An electromagnet drives our vibratory feeder, and I need its core. It pulls an armature, 68 mm high, across a 1 mm gap. Pole faces and magnet axis are your datums.

The coil has 1,630 turns and runs on 200 V, 50 Hz. Its former has a bore of 18.6 x 24.6 mm, the 24.6 along the armature's height. Coil and former are 43 mm long and reach 9.5 mm out from the leg inside. Allow 2 mm more for resin outside them and at the pole end.

Two M5 screws, 14 mm above and below the axis and 56.5 mm behind the poles, clamp the core between two steel bars. One of these earths it by contact. Behind the core a spring pack comes to 57 mm from the poles, within 9 mm of the axis.

Design for a pull of 250 N, 100 times a second. The magnet is potted. 400 a year.

Alternating flux would heat a solid core, so this one is 36 sheets of 0.5 mm M400-50A, stacked and welded. The pole faces are ground to give an even gap. The sheets come with an insulating coat, which would block the earth contact, so after welding the clamped faces are rubbed down to bright steel, and they stay bare.

The former's bore fits a middle leg of 24 x 18 mm with 0.3 mm of play. The flux density there is 200 x √2 / (314 x 1,630 x 0.000432 m²) = 1.3 T. Windows of 11.5 x 45 mm hold coil and resin. Outer legs of 10.5 mm bring the height to the armature's 68. Each carries half the flux, at 1.3 x 12 / 10.5 = 1.5 T.

Behind the windows the yoke is 11 mm deep on the axis. A notch 19 mm wide starts there, 1 mm clear of the spring pack, and leaves two ears for the screws. Their 5.2 mm holes sit far back, with 8.9 mm of steel in front. The density rises to about 1.75 T there, but only over the width of a hole. The rear corners are cut off.

CAD program (FreeCAD, mm):

```python
"""Magnet core."""

import FreeCAD as App
import Part
from FreeCAD import Vector

CLOSE = {5: 5.2, 6: 6.2}  # where the screw also locates
CORE_W, CORE_T, CORE_LEG, WINDOW_W, WINDOW_L = 68, 18, 24, 11.5, 45  # E-core
CORE_SHOULDER, CORE_L, TAIL_W = 50, 61.5, 38
TAIL_NOTCH, TAIL_NOTCH_W = 56, 19  # clears the spring pack behind the core by 1 mm in depth and 0.5 mm at each side
TAIL_HOLE, TAIL_PITCH = 56.5, 28  # at the root of the ears; the holes cut 2.1 mm into the yoke
MOUNT_W = 14


def pair(pitch, middle=0):
    return middle - pitch / 2, middle + pitch / 2


TAIL_HOLES = [(-TAIL_HOLE, z) for z in pair(TAIL_PITCH)]


def tail_notch():
    corner = Vector(-TAIL_NOTCH - MOUNT_W, -CORE_T / 2, -TAIL_NOTCH_W / 2)
    return Part.makeBox(MOUNT_W, CORE_T, TAIL_NOTCH_W, corner)


half = [(0, CORE_W / 2), (-CORE_SHOULDER, CORE_W / 2), (-CORE_L, TAIL_W / 2)]
outline = half + [(x, -z) for x, z in reversed(half)]
points = [Vector(x, CORE_T / 2, z) for x, z in outline]
core = Part.Face(Part.makePolygon(points + points[:1])).extrude(Vector(0, -CORE_T, 0))

cuts = [
    Part.makeBox(WINDOW_L, CORE_T, WINDOW_W, Vector(-WINDOW_L, -CORE_T / 2, z - WINDOW_W / 2))
    for z in pair(CORE_LEG + WINDOW_W)
]
cuts.append(tail_notch())
for x, z in TAIL_HOLES:
    cuts.append(Part.makeCylinder(CLOSE[5] / 2, CORE_T, Vector(x, -CORE_T / 2, z), Vector(0, 1, 0)))
core = core.cut(cuts).removeSplitter()

result = core
Part.show(result)
```
